To set the gap ahead of a plane's blade, the front 67 mm of its 31.75 mm wide sole slides 1.5 mm forward and 1.4 mm back. Measured from its front end and from the sole, it seats against an iron body's face 19 mm up, which has a groove 22 mm wide reaching to 22.9 mm; an M6 screw at 25.5 mm comes down to 13.1 mm above the sole and pulls with about 830 N, and an M8 × 0.75 screw, 16.5 mm up, has a 12 mm head over the first 9 mm and thread from there to 17 mm, with a fixed dowel reaching its head from above. Shavings rise past the rear end; the shop is damp, the sole rubs on hardwood, and 3,000 are made a year.

The toe wears and is ground together with an iron body, so it is ductile iron too, sand cast, milled, tapped and ground.

- A tongue 21.97 mm wide guides it with 0.03 mm of play. At 3.5 mm high it stays 0.4 mm off the groove's roof, so the locking screw pulls the 4.9 mm shoulders tight.
- The M6 hole is 12 mm deep and ends 10.5 mm above the sole, 2.6 mm below the screw's tip.
- A notch 13 mm wide and 10.6 mm long, open at the top, clears the adjusting screw's head and the dowel. With the toe fully forward, 0.1 mm is left behind the head.
- A pocket 16 mm wide, open to the rear, leaves a 9 mm floor and, below the shoulders, sides of at least 7.5 mm, which suits casting.
- The rear end is upright for 4 mm, then leans forward to let the shaving rise.

CAD program (CadQuery, mm):

```python
"""Toe."""

from math import cos, radians, sin
import cadquery as cq

WIDTH = 31.75
DRAFT = 2
HALF = WIDTH / 2
EDGE = 68.5
BED_ANGLE = 15


def on_bed(along, above, radius=0):
    """An outline's row from sizes along and above the bed."""
    a = radians(BED_ANGLE)
    return EDGE + along * cos(a) - above * sin(a), along * sin(a) + above * cos(a), radius


TOE_L, THROAT_R = 67, 6.5
THROAT = [(TOE_L, -4, 0), (TOE_L, 4, 0), (62.5, 11, 20), (62.5, 31.5, 14), (99, 35, 14), on_bed(40, 0, THROAT_R), on_bed(-1, 0)]
THROAT_RIM = [on_bed(-0.2, 0.2), (61, 10.5, 21), (61, 32.5, 15), (100, 36.5, 15), on_bed(41, 0.2, THROAT_R)]
CORE_R = 2
SEAT_Z = 19
TONGUE_W = 22
TONGUE_H = 3.5
TONGUE_PLAY = 0.03
TOE_POCKET_W, TOE_FLOOR = 16, 9
TOE_POCKET_X = 34
LOCK_X = 25.5
LOCK_D = 6
LOCK_TAP = 12
ADJUST_Z = 16.5
ADJUST_D = 8
ADJUST_TAP = 9.1
NOTCH_W = 13
NOTCH_L = 10.6


def outline(rows, y=0):
    """A flat wire with straight sides and round corners."""
    points = [cq.Vector(x, y, z) for x, z, _ in rows]
    face = cq.Face.makeFromWires(cq.Wire.makePolygon(points, close=True))
    for point, (_, _, radius) in zip(points, rows):
        if radius:
            corner = min(face.Vertices(), key=lambda v: (v.Center() - point).Length)
            face = face.fillet2D(radius, [corner])
    return face.outerWire()


def throat():
    """The shaving opening with its chamfered rims, which body and toe share."""
    outer = outline(THROAT_RIM, -HALF)
    inner = outer.offset2D(-2, "intersection")[0].moved(cq.Location((0, 2, 0)))
    rims = cq.Workplane(obj=cq.Solid.makeLoft([outer, inner], True)).mirror("XZ", union=True)
    opening = cq.Workplane("XZ").add(outline(THROAT)).toPending().extrude(HALF, both=True)
    return opening.union(rims)


def toe_pocket():
    profile = cq.Sketch().rect(50, TOE_POCKET_W).vertices().fillet(4)
    return (
        cq.Workplane("XY", origin=(TOE_POCKET_X + 25, 0, TOE_FLOOR))
        .placeSketch(profile)
        .extrude(20, taper=-DRAFT)
        .faces("<Z")
        .edges()
        .fillet(CORE_R)
    )


toe = (
    cq.Workplane("XY")
    .box(TOE_L, WIDTH, SEAT_Z, centered=(False, True, False))
    .union(
        cq.Workplane("XY").box(
            TOE_L, TONGUE_W - TONGUE_PLAY, SEAT_Z + TONGUE_H, centered=(False, True, False)
        )
    )
    .cut(toe_pocket())
    .cut(throat())
)

# room for the adjusting screw's head
notch = (
    cq.Workplane("YZ", origin=(0, 0, ADJUST_Z + 5))
    .slot2D(10 + NOTCH_W, NOTCH_W, 90)
    .extrude(NOTCH_L)
)
adjust_hole = (
    cq.Workplane("YZ", origin=(NOTCH_L, 0, ADJUST_Z))
    .circle(ADJUST_D / 2)
    .extrude(ADJUST_TAP)
)
lock_hole = (
    cq.Workplane("XY", origin=(LOCK_X, 0, SEAT_Z + TONGUE_H))
    .circle(LOCK_D / 2)
    .extrude(-LOCK_TAP)
)

result = toe.cut(notch).cut(adjust_hole).cut(lock_hole)
```
